The rear bracket closes a 60 mm square stepper and carries its rear bearing and a brake. Stations are in mm behind the stator's rear face; 0° is horizontal.

- Stator bore 35.00. The rotor inside runs 0.075 clear.
- Tie screws: M3, reaching 5.5 in, on a 60 circle at ±31° and ±149°.
- Bearing: 22 x 7 from station 2, with a 0.8 wave washer behind; 8 shaft.
- Winding and board: 36.8 to 53.2 across, to station 6. Leads: within 52 across, to station 9.
- Cable bush: 7 hole at 180°, station 6.5, wall up to 3.7.
- Brake: 52.9 across, back at 15.5; three M3 screws reach 6 in, on a 47 circle at 0° and ±120°. It reacts 2 N m.
- Cover: 58.4 inside, rim at 14, needs 3.5 of lap.
- Screws with 7 heads at (±24.75, ±24.75) are driven past from behind.

Indoors, 5,000 a year.

The air gap decides the machining: a 34.97 mm spigot that enters the stator's bore and the 22 mm bearing seat are turned in one chucking. The seat ends at 9.8 mm, which leaves the wave washer its 0.8 mm.

A380 is die-cast at this volume, with 1.2° of draft outside, 3° on the cores and 0.4 mm of stock on turned faces. The coil room is 54 mm across and 12.5 mm deep, which leaves about 3 mm of side wall for the bush. A groove in the bearing hub leaves cast walls of 2 to 3 mm round the front of the seat. Behind the groove the hub is still about 8 mm thick, against 3 mm in the floor, and may be porous: saw through one of the first castings there and look.

At the rear, a recess 53 mm across and 2 mm deep centres the brake, and a 58 mm spigot takes the cover. The floor is only 3 mm thick, so three inner lugs add 3 mm and give the brake screws 6 mm of thread. The corners are cut back 9.5 mm for the screws driven past them.

The model, in CadQuery:

```python
"""Rear bracket."""

import math
import cadquery as cq

FRAME = 60
RELIEF, RELIEF_R, SHOULDER_R = 9.5, 4.8, 4  # corner reliefs of the motor
GEARHEAD_L = 35
FRONT_L = 11
STACK_L = 32
REAR_L = 13.7
COVER_GAP = 0.3
MOTOR_AT = GEARHEAD_L
STACK_AT = MOTOR_AT + FRONT_L
REAR_AT = STACK_AT + STACK_L
COVER_AT = REAR_AT + REAR_L + COVER_GAP
LEAD = 0.4  # lead-in chamfers
SLIP = 0.03
STOCK, CAST_R = 0.4, 0.8  # on the machined faces of castings, and in their corners
BRACKET_DRAFT = 1.2
CORE_DRAFT = 3
PITCH = {2.5: 0.45, 3: 0.5, 4: 0.7, 5: 0.8}
B608 = (8, 22, 7, 12.5)
STATOR_BORE = 35
TIE_PCD = 60
TIE_ANGLE = 31
TIE_DEPTH = 7
MOTOR_SEAT, MOTOR_WIDTH = B608[1:3]
SHAFT_HOLE = 15
BEARING_2_AT = 80
WAVE_H = 0.8
MOTOR_PILOT_D = 36
SPIGOT_L = 1.4
COIL_ROOM = 54
REAR_ROOM = 12.5
HUB_GROOVE, HUB_GROOVE_DEPTH = (26, 31.4), 7
LUG_W, LUG_H, HUB_ROOM, HUB_ROOM_DEPTH = 6.5, 3, 36, 2
COVER_T = 0.8
COVER_LAP = 3.5
COVER_PLAY = 0.4
BRAKE_D = 53
BRAKE_PCD = 47
BRAKE_SINK = 2
BRAKE_AT = COVER_AT + COVER_LAP - BRAKE_SINK
BUSH_AT = 84.5
BUSH_HOLE = 7


def polar(r, angle):
    return r * math.cos(math.radians(angle)), r * math.sin(math.radians(angle))


def circle_of(pcd, count, start=0):
    return [polar(pcd / 2, start + 360 * k / count) for k in range(count)]


def slope(angle):
    return math.tan(math.radians(angle))


TIE_HOLES = [polar(TIE_PCD / 2, a) for a in (TIE_ANGLE, 180 - TIE_ANGLE, 180 + TIE_ANGLE, -TIE_ANGLE)]
BRAKE_HOLES = circle_of(BRAKE_PCD, 3)


def section(*points, corners=()):
    """Half a lengthwise section through (diameter, z) points, to be revolved; the given corners are rounded."""
    half = cq.Wire.makePolygon([cq.Vector(d / 2, 0, z) for d, z in points], close=True)
    if corners:
        rounded = [v for v in half.Vertices() if any(math.dist((2 * v.X, v.Z), corner) < 0.01 for corner in corners)]
        half = half.fillet2D(CAST_R, rounded)
    return cq.Workplane("XZ").newObject([half]).toPending()


def bore(points, corners=()):
    """The section of the room inside a bore."""
    return section((0, points[0][1]), *points, (0, points[-1][1]), corners=corners)


def wall(d, z0, z1, front=0, rear=0):
    """A diameter from z0 to z1 with chamfered ends; a bore's chamfers are negative."""
    return ([(d - 2 * front, z0)] if front else []) + [(d, z0 + abs(front)), (d, z1 - abs(rear))] + ([(d - 2 * rear, z1)] if rear else [])


def drill_depth(size, depth):
    """How deep the full drill goes under a blind thread."""
    return depth + 3 * PITCH[size]


def tapped(size, depth, mouth):
    """A tapped hole that goes down from z = 0, with its countersink and the drill's point."""
    core, deep = size - PITCH[size], drill_depth(size, depth)
    return section(
        (0, 0), (mouth, 0), (size, (size - mouth) / 2), (size, -depth),
        (core, -depth), (core, -deep), (0, -deep - core / 2 / slope(70)),
    ).revolve()


def motor_outline(z=0, inset=0):
    """The square with its four corners relieved."""
    side, notch = FRAME / 2 - inset, FRAME / 2 - RELIEF - inset
    flat, shoulder = FRAME / 2 - RELIEF - SHOULDER_R, FRAME / 2 - SHOULDER_R
    relief = FRAME / 2 - RELIEF + RELIEF_R
    outline = cq.Workplane("XY", origin=(0, 0, z)).moveTo(side, -flat)
    for c, s in ((1, 0), (0, 1), (-1, 0), (0, -1)):

        def turned(x, y):
            return x * c - y * s, x * s + y * c

        outline = (
            outline.lineTo(*turned(side, flat))
            .tangentArcPoint(turned(shoulder, notch), relative=False)
            .lineTo(*turned(relief, notch))
            .tangentArcPoint(turned(notch, relief), relative=False)
            .lineTo(*turned(notch, shoulder))
            .tangentArcPoint(turned(flat, side), relative=False)
        )
    return outline.close().val()


def drafted_outline(z0, z1):
    return [motor_outline(z0), motor_outline(z1, (z1 - z0) * slope(BRACKET_DRAFT))]


def hub_core(z, way, room, seat, end):
    """The section of the cored inside of a bracket whose stator face lies at z: the coil room, the groove in the hub, and the bearing seat."""
    lean, top, face = 2 * slope(CORE_DRAFT), z - way * (SPIGOT_L + STOCK), z - way * STOCK
    hub, (inner, outer) = STATOR_BORE + 0.5, HUB_GROOVE
    floor, groove, ledge = z + way * room, top + way * HUB_GROOVE_DEPTH, seat - way * STOCK
    corners = [(COIL_ROOM - lean * room, floor), (hub + lean * room, floor), (outer - lean * HUB_GROOVE_DEPTH, groove), (inner + lean * HUB_GROOVE_DEPTH, groove), (MOTOR_SEAT - 1.5, ledge)]
    points = [(0, z - 5 * way), (COIL_ROOM, z - 5 * way), (COIL_ROOM, face), *corners[:2], (hub, top), (outer, top), *corners[2:4], (inner, top),
              (MOTOR_SEAT - 0.5, top), corners[4], (SHAFT_HOLE - 0.6, ledge), (SHAFT_HOLE - 1.4, end), (0, end)]
    return section(*points, corners=corners)


def stator_face(z, way):
    """The turned face and the spigot that enters the stator's bore, from the spigot's tip outward."""
    spigot, tip = STATOR_BORE - SLIP, z - way * SPIGOT_L
    return [(spigot - 0.4, tip), (spigot, tip + way * 0.2), (spigot, z), (1.5 * FRAME, z)]


def faced_off(points, way):
    """All that lies beyond a turned face."""
    return section((0, points[0][1]), *points, (points[-1][0], points[0][1] + 5 * way), (0, points[0][1] + 5 * way))


BRAKE_SEAT, REAR_SEAT = BRAKE_AT - REAR_AT, BEARING_2_AT + MOTOR_WIDTH + WAVE_H - REAR_AT
REAR_END, HUB_FLOOR = BRAKE_SEAT + BRAKE_SINK, BRAKE_SEAT - HUB_ROOM_DEPTH
BRAKE_RECESS = wall(BRAKE_D, BRAKE_SEAT, REAR_END, 0, -LEAD)
REAR_SPIGOT = [*wall(FRAME - 2 * COVER_T - COVER_PLAY, REAR_L, REAR_END, 0, 0.6)[::-1], (1.5 * FRAME, REAR_L)]
REAR_BORE = [*wall(MOTOR_SEAT, -SPIGOT_L, REAR_SEAT, -LEAD), *wall(SHAFT_HOLE, REAR_SEAT, REAR_END)]


def rear_core():
    core = hub_core(0, 1, REAR_ROOM, REAR_SEAT, HUB_FLOOR).revolve()
    # Lugs take the brake's screws
    height = LUG_H + 0.5
    tip_w = LUG_W - 2 * height * slope(2 * CORE_DRAFT)
    lug = (
        cq.Workplane("XY", origin=(BRAKE_PCD / 2 + 1.2, 0, REAR_ROOM - LUG_H))
        .slot2D(2.4 + tip_w, tip_w)
        .workplane(offset=height)
        .slot2D(2.4 + LUG_W, LUG_W)
        .loft(ruled=True)
    )
    for angle in (0, 120, 240):
        core = core.cut(lug.rotate((0, 0, 0), (0, 0, 1), angle))
    return core


def rear_casting():
    end = REAR_END + STOCK
    body = cq.Workplane(obj=cq.Solid.makeLoft(drafted_outline(-STOCK, REAR_L + STOCK), True))
    hub = bore([(MOTOR_PILOT_D + 1, -SPIGOT_L - STOCK), (MOTOR_PILOT_D + 1, REAR_L), (FRAME - 0.9, REAR_L), (FRAME - 1.2, end)]).revolve()
    recess = bore(
        [(HUB_ROOM - 4, HUB_FLOOR), (HUB_ROOM, BRAKE_SEAT + STOCK), (BRAKE_D - 1, BRAKE_SEAT + STOCK), (BRAKE_D - 0.6, end)],
        corners=[(HUB_ROOM - 4, HUB_FLOOR), (BRAKE_D - 1, BRAKE_SEAT + STOCK)],
    ).revolve()
    return body.union(hub).cut(recess).cut(rear_core())


bracket = (
    rear_casting()
    .cut(faced_off(stator_face(0, 1), -1).revolve())
    .cut(faced_off(REAR_SPIGOT, 1).revolve())
    .cut(bore(REAR_BORE).revolve())
    .cut(bore(BRAKE_RECESS).revolve())
)

tie = tapped(3, TIE_DEPTH, 3.4).rotate((0, 0, 0), (1, 0, 0), 180)
for x, y in TIE_HOLES:
    bracket = bracket.cut(tie.translate((x, y, 0)))

bracket = bracket.cut(cq.Workplane("XY").pushPoints(BRAKE_HOLES).circle(3 / 2).extrude(REAR_END))
bracket = bracket.cut(
    cq.Workplane("YZ", origin=(-FRAME / 2, 0, BUSH_AT - REAR_AT)).circle(BUSH_HOLE / 2).extrude(5)
)

result = bracket
```
